Bare plastic slips on a glass, so a prosthetic thumb gets a soft gripping face. Datum: the thumb's bend pin; x to the tip, y to the back, z across.

The thumb's outer surface has its gripping side at y -8.9, -7.8, -4, -1.8 and -1.3, with half widths of 10.3, 10.2, 10, 9.8 and 9.3 mm, at x 9, 20, 32, 44 and 52. Its back is at y 17.6, 17.5, 17.2, 16.8 and 16 there, and each section is a superellipse, with an exponent that falls from 2.8 at x 9 to 2.2 at x 52. A dome ends it at x 64. The body has a recess 1.5 mm deep in the gripping side, from about x 10.7 on the gripping face, and x 8.6 at the upper corners, to the tip. Its edge runs through (8.6, 9), (20, 7.5), (30, 2), (40, 1.6), (49, 3.4), (56, 8.5) and on round the tip.

In the recess are ten undercut holes, 2.6 mm at the mouth, 3.6 mm inside and 3.2 mm deep, at x/z: 12.5/±3.5, 25/0, 33/±4, 44/±4, 54.5/±3, 59/0. A screw at x 17 must stay reachable.

The thumb's motor presses with 13 N at x 55, its locked worm holds up to 31 N at the tip, and people will rub the pad, wash it and wear it out. 120 a year.

The pad has to grip, shrug off washing and be replaceable, which suits moulded silicone. The mould is a simple one, because the rubber stretches off its own undercuts.

The outer face continues the thumb's surface, so there is no raised edge to catch on a pocket. It is 1.5 mm thick on the gripping side and about 1 mm at the flanks. It wraps up the sides at the root and the tip, where peeling would start, and stays narrow between.

Glue alone would make the screw at x 17 hard to reach. Ten barbed studs, with 3.6 mm heads on 2.6 mm necks, button the pad on from root to tip. Two of them sit at x 12.5, between the pad's end and the screw, so that end can be lifted and pressed back. Beyond the screw the pad is also bedded in silicone adhesive, since the tip takes the shear of every pinch.

CAD program (build123d, mm):

```python
"""Thumb pad."""

import math
from bisect import bisect
from functools import cache
from itertools import accumulate
from build123d import *

STUD_NECK, STUD_HEAD, STUD_NECK_L, STUD_L = 2.6, 3.6, 1.6, 3.2
THUMB = [
    (-10, -1, 12.5, 5.5, 2.6), (-8.9, -4.5, 15.7, 8.6, 2.8), (-5.5, -8.8, 17.4, 10.8, 2.8), (-1, -10.8, 17.6, 11.3, 2.8),
    (4, -10.3, 17.6, 11, 2.8), (9, -8.9, 17.6, 10.3, 2.8), (20, -7.8, 17.5, 10.2, 2.7), (32, -4, 17.2, 10, 2.4),
    (44, -1.8, 16.8, 9.8, 2.3), (52, -1.3, 16, 9.3, 2.2),
]
THUMB_TIP, THUMB_PAD_T = 12, 1.5
THUMB_STUDS = [(12.5, -3.5), (12.5, 3.5), (25, 0), (33, -4), (33, 4), (44, -4), (44, 4), (54.5, -3), (54.5, 3), (59, 0)]
THUMB_PAD_START = [(11, -15), (10.6, -8), (9, 1), (8.6, 9)]
THUMB_PAD_EDGE = [THUMB_PAD_START[-1], (20, 7.5), (30, 2), (40, 1.6), (49, 3.4), (56, 8.5), (67, 10.5)]


def outline(corners):
    """A polygon of (x, y) or (x, y, corner radius)."""
    with BuildSketch() as shape:
        with BuildLine():
            Polyline([c[:2] for c in corners], close=True)
        make_face()
        for x, y, radius in (c for c in corners if len(c) > 2):
            fillet(shape.vertices().sort_by_distance((x, y, 0))[0], radius)
    return shape.sketch


def turned(profile):
    """A profile of (radius, z) revolved about z."""
    with BuildPart() as part:
        with BuildSketch(Plane.XZ):
            add(outline(profile))
        revolve(axis=Axis.Z)
    return part.part


def facing(at, out):
    """The place of a screw or hole at a point, with z pointing out of the work."""
    return Plane(origin=at, z_dir=out).location


def eased(rows, count):
    """Rows at even steps, on curves that pass through the given ones and never overshoot them."""
    steps = [math.hypot(b[0] - a[0], 0.7 * max(abs(v - u) for u, v in zip(a[1:4], b[1:4]))) for a, b in zip(rows, rows[1:])]
    rates = [[(v - u) / step for u, v in zip(a, b)] for a, b, step in zip(rows, rows[1:], steps)]
    slopes = [rates[0], *([2 * p * q / (p + q) if p * q > 0 else 0 for p, q in zip(a, b)] for a, b in zip(rates, rates[1:])), rates[-1]]
    marks, out = [0, *accumulate(steps)], []
    for i in range(count):
        run = marks[-1] * i / (count - 1)
        k = min(bisect(marks, run), len(steps)) - 1
        t, h = (run - marks[k]) / steps[k], steps[k]
        weights = ((1 + 2 * t) * (1 - t) ** 2, t * (1 - t) ** 2 * h, t * t * (3 - 2 * t), t * t * (t - 1) * h)
        out.append([sum(w * v for w, v in zip(weights, column)) for column in zip(rows[k], slopes[k], rows[k + 1], slopes[k + 1])])
    return out


def walled(rows, wall, signs):
    """Rows moved inward by a wall; signs say which way each size moves."""
    out = []
    for k, row in enumerate(rows):
        a, b = rows[max(k - 1, 0)], rows[min(k + 1, len(rows) - 1)]
        moved = [row[i] + sign * wall * math.hypot(1, (b[i] - a[i]) / (b[0] - a[0]) * (i < 5)) for i, sign in enumerate(signs, 1)]
        out.append((row[0], *moved, *row[len(signs) + 1:]))
    return out


def dome(depth):
    """Steps that close a rounded end: how far along."""
    return [(depth * math.cos(math.radians(a)), math.sin(math.radians(a))) for a in (70, 52, 36, 20, 6)]


def superellipse(angle, fullness):
    """A point of a unit section: fullness 2 is a circle, 6 nearly a square."""
    c, s = math.cos(math.radians(angle)), math.sin(math.radians(angle))
    reach = (abs(c) ** fullness + abs(s) ** fullness) ** (-1 / fullness)
    return reach * c, reach * s


def spaced(loop, count):
    """Evenly spaced points along a closed run of points."""
    run, points = [0, *accumulate(map(math.dist, loop, loop[1:]))], []
    for k in range(count):
        i = bisect(run, s := run[-1] * k / count) - 1
        t = (s - run[i]) / (run[i + 1] - run[i])
        points.append(tuple(p + (q - p) * t for p, q in zip(loop[i], loop[i + 1])))
    return points


def oval(a0, a1, half, fullness, count):
    """A section from a0 to a1 and half to each side."""
    unit = [superellipse(angle, fullness) for angle in range(180, 541, 2)]
    return spaced([((a0 + a1) / 2 + c * (a1 - a0) / 2, s * half) for c, s in unit], count)


def skin(rings):
    """One smooth solid through closed rings of points."""
    return Solid.make_loft([Wire([Edge.make_spline([Vector(p) for p in ring], periodic=True, parameters=list(range(len(ring) + 1)))])
        for ring in rings])


@cache
def thumb_skin(wall=0):
    """The outside of the thumb, or the surface under its pad."""
    rows = walled([r for r in THUMB if r[0] > 0], wall, (1, -1, -0.7)) if wall else THUMB
    u, w0, w1, half, n = rows[-1]
    mid = (w0 + w1) / 2
    rows = rows + [(u + along, mid + (w0 - mid) * size, mid + (w1 - mid) * size, half * size, n) for along, size in dome(THUMB_TIP - wall)]
    return skin([[(u, -w, z) for w, z in oval(-w1, -w0, half, n, 16)] for u, w0, w1, half, n in eased(rows, 32)])


def thumb_pad_zone():
    """The pad wraps the thumb at its root and at its tip, and leaves both edges bare between."""
    with BuildPart() as zone:
        with BuildSketch():
            with BuildLine():
                Spline(THUMB_PAD_START)
                Spline(THUMB_PAD_EDGE)
                Polyline(THUMB_PAD_EDGE[-1], (THUMB_PAD_EDGE[-1][0], THUMB_PAD_START[0][1]), THUMB_PAD_START[0])
            make_face()
        extrude(amount=15, both=True)
    return zone.part


def stud():
    """A barbed stud under a pad, which is pushed into its undercut socket."""
    neck, head = STUD_NECK / 2, STUD_HEAD / 2
    return turned([(0, -STUD_L), (neck, -STUD_L), (neck, STUD_NECK_L - 0.3), (head, STUD_NECK_L),
        (head, STUD_NECK_L + 0.4), (neck - 0.4, STUD_L), (0, STUD_L)])


def stud_place(body, start, along):
    """Where a line first meets a body."""
    return facing(body.find_intersection_points(Axis(start, along))[0][0], along)


def thumb_studs():
    return [stud_place(thumb_skin(THUMB_PAD_T), (u, -20, z), (0, 1, 0)) for u, z in THUMB_STUDS]


with BuildPart() as pad:
    add(thumb_pad_zone())
    add(thumb_skin(THUMB_PAD_T), mode=Mode.SUBTRACT)
    with Locations(thumb_studs()):
        add(stud())
    add(thumb_skin(), mode=Mode.INTERSECT)

result = pad.part
```
